Design the outer shell and spout of a sensor basin tap; 20,000 a year, seen and wiped daily. Datum: column axis, x forward, z up from the shell's lower edge.

- It slides over a 44.8 mm valve body, 64 mm high, and rests on a 47 mm rim at z = 3. An M4 countersunk screw enters the body at z 13.5, 30° off the rear towards −y.
- Water arrives at x 7.5 through a riser: collar face at z 98, sealing head 20.4 mm, then M20x1 thread.
- A coil and its plug stand behind the riser up to z 96 and must stay dry.
- The outlet's centre is at x 127, z 129, the jet 28° forward. It takes an M24x1 aerator sleeve, with a washer seat 16 mm up its axis.
- A sensor looks out at z 23 and z 38 through 4.6 mm eyes.

Keep within a 56 mm circle at the foot and 175 mm height. The spout may hold 15 ml. Loads: 10 bar, and 200 N down at x 120.

A closed waterway inside a curved shell calls for a sand core, so I choose brass CC754S, gravity die cast, parted in the plane of symmetry, then machined, polished and chromed.

The column is 50 mm across with 3.5 mm walls, bored to 2.5 mm round the valve body. There the lean gives 24 N·m / 4,220 mm³ = 5.7 MPa.

Water runs in an oval of 17 × 8 mm, 118 mm long, just under the top: 12.6 ml. Its walls are 3 mm or more, except for 2.9 mm on the oval's lower flanks and 2 mm above the aerator washer's seat. Taken as a flat strip fixed at its edges, a 3 mm wall bends at 17² / (2 × 3²) = 16 MPa at 10 bar. The room round it stays dry.

A 26.5 mm boss takes the riser and leaves 3 mm of wall round its seals. The top rises at 12° and is slightly crowned.

A rebate of 7 × 26 mm takes a window in front of both eyes; its ledge leaves 5 × 24 mm open.

CAD program (CadQuery, mm):

```python
"""Hood."""

import cadquery as cq
from math import asin, cos, degrees, hypot, radians, sin, tan

COLUMN_R, WALL, BACK_H, TOP_RISE, CROWN, RIM_R = 25, 3.5, 120, 12, 1, 0.6
NOSE, NOSE_R, NOSE_W, BELLY_RISE, SPINE_RISE, FULL = cq.Vector(120, 0, 151.2), 19, 19, 19, 7, 2.1
ROWS = [(0, z, COLUMN_R, z, COLUMN_R, 2) for z in range(-10, 51, 10)] + [
    (0, 60, 25, 59.5, 25, 2), (0, 70.5, 25.2, 68, 25, 2), (0, 81.5, 26, 75.5, 25, 2), (0, 93, 27.5, 82, 25, 2.05),
    (0, 104.5, 29.7, 87.5, 25, 2.15), (0, 116, 32.6, 92.3, 25, 2.25), (2, 126.5, 36, 96.5, 25, 2.3), (8, 134.5, 40, 100.2, 25, 2.35),
    (18, 139, 44.5, 103.3, 24.8, 2.35), (30, 141, 50, 106.2, 24.3, 2.35), (42, 142, 57, 109.2, 23.8, 2.3)]
SPOUT_ROWS, SPOUT_STEP, SPOUT_TAPER = 6, 11, 0.7
REACH, OUTLET_H, JET = 127, 129, 28
WINDOW_W, WINDOW_H, WINDOW_Z, WINDOW_R = 7, 26, 30.5, 0.8  # the corners take an end mill's radius
REBATE_X, LEDGE, OPENING_R = 23.3, 1, 1.3  # the window's rebate
SKIRT = [(47.6, 3), (45, 66)]  # its step sits on the body's rim, and its bore bears on the body's whole height
BOSS_D, BOSS_Z, BOSS_LEAD, HEAD_PORT = 26.5, 98, 1, [(20.5, 10.5), (20, 18), (19, 22)]  # the riser seals and screws in here, M20x1
DUCT_W, DUCT_H, DUCT_L, DUCT_WALL = 17, 8, 118, 3  # the cored waterway under the top
DRY_END, CORE_R, END_R = 62, 1.6, 1.2  # the dry room round the waterway
SCREW_Z = 13.5
SCREW_TURN = 210
SCREW_SINK = 8.6
SCREW_CLEAR = 4.5
AERATOR_D = 24
AERATOR_P = 1
SOCKET = [(24.2, 9), (AERATOR_D, 14.5), (AERATOR_D - AERATOR_P, 16)]
THROAT_D, THROAT_Z, SOCKET_WALL = 16, 18, 15
LEAD = 0.4
RISER_X = 7.5
OUTLET = cq.Location((REACH, 0, OUTLET_H), (0, 1, 0), -JET)
DUCT = cq.Location((RISER_X, 0, BACK_H + (COLUMN_R + RISER_X) * tan(radians(TOP_RISE)) - WALL), (0, 1, 0), -TOP_RISE)
BOSS = (RISER_X, 0, BOSS_Z)
SCREW = cq.Location((0, 0, SCREW_Z), (0, 0, 1), SCREW_TURN) * cq.Location((0, 0, 0), (0, 1, 0), 90)


def rising(angle):
    """The direction that rises from +x towards +z by an angle."""
    return cq.Vector(cos(radians(angle)), 0, sin(radians(angle)))


def turned(outline):
    """The solid inside a line of (diameter, z) points."""
    points = [(0, outline[0][1]), *((d / 2, z) for d, z in outline), (0, outline[-1][1])]
    return cq.Workplane("XZ").polyline(list(dict.fromkeys(points))).close().revolve(360, (0, 0, 0), (0, 1, 0))


def stepped(steps, *leads):
    """A stepped bore up from z = 0, with 30 degree lead-ins at its first steps."""
    outline, start = [], 0
    for (d, depth), lead in zip(steps, leads + (0,) * len(steps)):
        outline += [(d + 2 * lead, start), (d, start + lead / tan(radians(30))), (d, depth)]
        start = depth
    return turned(outline)


def section(spine, throat, width, full, back):
    """A full oval from the spine to the throat, closed behind the spine by half an ellipse."""
    way, edges = (throat - spine).normalized(), []
    for depth, power in (((throat - spine).Length, full), (-back, 2)):
        points = []
        for angle in range(0, 181, 15):
            c, s = cos(radians(angle)), sin(radians(angle))
            size = (abs(c) ** power + abs(s) ** power) ** (1 / power)
            points.append(spine + (cq.Vector(0, width * c, 0) + way * (depth * s)) * (1 / size))
        lead = way * (depth * radians(15))
        edges.append(cq.Edge.makeSpline(points, tangents=[lead, lead * -1], parameters=list(range(13)), scale=False))
    return cq.Wire.assembleEdges(edges)


def hood_form(wall=0):
    """Column, elbow, spout and round nose as one loft under a crowned top; with a wall, the room inside it."""
    wires, r = [], NOSE_R - wall
    for sx, sz, tx, tz, width, full in ROWS:
        spine, throat = cq.Vector(sx, 0, sz), cq.Vector(tx, 0, tz)
        way = (throat - spine).normalized()
        wires.append(section(spine, throat - way * wall, width - wall, full, (COLUMN_R - wall) / max(way.x, 0.72)))
    for k in range(SPOUT_ROWS, 0, -1):
        spine = NOSE - rising(SPINE_RISE) * (k * SPOUT_STEP)
        depth = r + k * SPOUT_STEP * sin(radians(BELLY_RISE - SPINE_RISE))
        throat = spine + rising(BELLY_RISE - 90) * depth
        wires.append(section(spine, throat, NOSE_W - wall + k * SPOUT_TAPER, FULL + 0.03 * k, r + 2 * k))
    for angle in range(0, 81, 16):
        c, s = cos(radians(angle)), sin(radians(angle))
        pitch = BELLY_RISE + degrees(asin(0.6 * s))
        spine = NOSE + rising(pitch) * (r * s)
        throat = spine + rising(pitch - 90) * (r * c)
        wires.append(section(spine, throat, (NOSE_W - wall) * c, FULL - (FULL - 2) * s, r * c))
    crown = (
        cq.Workplane(cq.Plane((-COLUMN_R, 0, BACK_H - wall), (0, 1, 0), rising(TOP_RISE)))
        .workplane(offset=-200)
        .moveTo(-30, -CROWN)
        .threePointArc((0, 0), (30, -CROWN))
        .lineTo(30, 90)
        .lineTo(-30, 90)
        .close()
        .extrude(400)
    )
    form = cq.Workplane(obj=cq.Solid.makeLoft(wires)).cut(crown)
    return form.faces("%CYLINDER").edges().fillet(CORE_R if wall else RIM_R)


def duct_form(wall=0):
    """The waterway under the top, from riser to aerator; with a wall, its outside."""
    a, b = DUCT_W / 2 + wall, DUCT_H / 2 + wall
    profile = cq.Workplane("YZ", origin=(0, 0, -DUCT_H / 2))
    if wall:
        profile = profile.moveTo(-a, 0).ellipseArc(a, b, 180, 360).lineTo(a, DUCT_H).lineTo(-a, DUCT_H).close()
    else:
        profile = profile.ellipse(a, b)
    return cq.Workplane(obj=profile.extrude(DUCT_L).val().moved(DUCT))


def waterway():
    outlet = cq.Plane(OUTLET)
    return (
        duct_form()
        .faces("%PLANE")
        .edges()
        .fillet(CORE_R)
        .cut(cq.Workplane(outlet).circle(SOCKET_WALL).extrude(THROAT_Z))
        .union(cq.Workplane(outlet).circle(THROAT_D / 2).extrude(THROAT_Z))
    )


def hood_room():
    """The dry room in column and elbow, round the riser's boss and the waterway's wall."""
    beyond = cq.Workplane("YZ", origin=(DRY_END, 0, 0)).rect(400, 400).extrude(2 * DUCT_L)
    room = (
        hood_form(WALL)
        .cut(beyond.val().moved(DUCT))
        .cut(duct_form(DUCT_WALL))
        .cut(cq.Workplane("XY", origin=BOSS).circle(BOSS_D / 2).extrude(2 * BOSS_D))
    )

    def meets_boss(edge):
        ends = (edge.startPoint(), edge.endPoint())
        return any(abs(hypot(p.x - RISER_X, p.y) - BOSS_D / 2) < 0.01 for p in ends)

    # the ceiling's edges round the boss and along the waterway's wall
    room = room.faces("%CYLINDER").faces(">Z").edges().filter(meets_boss).fillet(CORE_R)
    return room.faces(cq.selectors.ParallelDirSelector(rising(TOP_RISE))).edges().fillet(END_R)


inside, sunk = COLUMN_R - WALL, COLUMN_R - (SCREW_SINK - SCREW_CLEAR) / 2
screw = turned([(SCREW_CLEAR, inside), (SCREW_CLEAR, sunk), (SCREW_CLEAR + 6, sunk + 3)])

hood = (
    hood_form()
    .cut(cq.Workplane("XY").rect(4 * COLUMN_R, 4 * COLUMN_R).extrude(-2 * COLUMN_R))
    .cut(hood_room())
    .cut(waterway())
    .cut(stepped(SKIRT, 0, LEAD))
    .cut(stepped(HEAD_PORT, BOSS_LEAD).translate(BOSS))
    .cut(stepped(SOCKET).val().moved(OUTLET))
    .cut(screw.val().moved(SCREW))
)
for inset, corner, floor in ((0, WINDOW_R, REBATE_X), (LEDGE, OPENING_R, inside)):
    hood = hood.cut(
        cq.Workplane("YZ", origin=(floor, 0, WINDOW_Z))
        .rect(WINDOW_W - 2 * inset, WINDOW_H - 2 * inset)
        .extrude(2 * WALL)
        .edges("|X")
        .fillet(corner)
    )

result = hood
```
